The swinging jaw of a bag sealer turns a shaft that carries its motion under the table. Positions are along the axis from the machine's middle, right positive.

Plain bushes with a 10 mm bore sit 144 to 151 mm out on each side. On the left a loose arm, its outer face at -154.5, is kept on by a DIN 471 ring for 10 mm with 0.3 mm of play. On the right a 3.04 mm steel lever is welded on between 154.5 and 157.5, and brings in up to 7.7 Nm. A 36 mm wide striker, centred at 103, seats 3.5 mm below the axis on two M4 screws at 95 and 111; a stop pushes it with 130 N. An M4 earth terminal goes at 77 on the same face. The jaw swings 16 degrees. Make 2,000 a year.

The bushes fix the diameter, so I start from 10 mm bright bar, h9, which runs in them as drawn. Only the ends, the groove and the seat with its screw holes are machined.

S355 suits the load. Torsion is 16 x 7,700/(π x 10³) = 39 MPa. The weakest place is a striker screw hole, where 130 N on the striker bends the drilled section to about 145 MPa.

The shaft is 315.4 mm long. Its right end is flush with the lever, for a weld round the end. On the left is a 9.6 x 1.1 mm ring groove with 2 mm of land outside it. Both ends have 0.5 mm chamfers: the left one leads the shaft into the bushes, and the right one gives the weld room.

One milled flat, 52 mm long and 1.5 mm deep, seats both the striker and the earth terminal, so the three M4 holes are drilled and tapped in the same set-up. They go right through, which lets the chips out. The flat also sets the lever's angle in the welding jig. Zinc plating follows the weld.

The part in OpenSCAD (millimetres):

```openscad
// Shaft.

$fn = 96;

ARM_T = 3.04;
SHAFT_D = 10;
SHAFT_CHAMFER = 0.5;
// for a circlip DIN 471 10 x 1
GROOVE_D = 9.6;
GROOVE_WIDTH = 1.1;
GROOVE_LAND = 2;
END_PLAY = 0.3;
BAR_LENGTH = 309;
STRIKER_X = 103;
STRIKER_DROP = 3.5;
STRIKER_SCREW_X = [-8, 8];
SHAFT_EARTH_X = 77;
STRIKER_SEAT = [71, 123];

GROOVE_X = -BAR_LENGTH / 2 - END_PLAY - GROOVE_WIDTH;
SHAFT_X = [GROOVE_X - GROOVE_LAND, BAR_LENGTH / 2 + ARM_T];
SHAFT_HOLES = concat([SHAFT_EARTH_X], [for (x = STRIKER_SCREW_X) STRIKER_X + x]);

eps = 0.01;

module shaft() {
    length = SHAFT_X[1] - SHAFT_X[0];
    translate([SHAFT_X[0], 0, 0])
        rotate([0, 90, 0])
            hull() {
                cylinder(d = SHAFT_D - 2 * SHAFT_CHAMFER, h = length);
                translate([0, 0, SHAFT_CHAMFER])
                    cylinder(d = SHAFT_D, h = length - 2 * SHAFT_CHAMFER);
            }
}

module groove() {
    translate([GROOVE_X, 0, 0])
        rotate([0, 90, 0])
            difference() {
                cylinder(r = SHAFT_D, h = GROOVE_WIDTH);
                translate([0, 0, -eps])
                    cylinder(d = GROOVE_D, h = GROOVE_WIDTH + 2 * eps);
            }
}

module seat() {
    translate([STRIKER_SEAT[0], -SHAFT_D, -SHAFT_D])
        cube([STRIKER_SEAT[1] - STRIKER_SEAT[0], 2 * SHAFT_D, SHAFT_D - STRIKER_DROP]);
}

module holes() {
    for (x = SHAFT_HOLES)
        translate([x, 0, 0])
            cylinder(r = 2, h = 2 * SHAFT_D, center = true); // M4
}

difference() {
    shaft();
    groove();
    seat();
    holes();
}
```
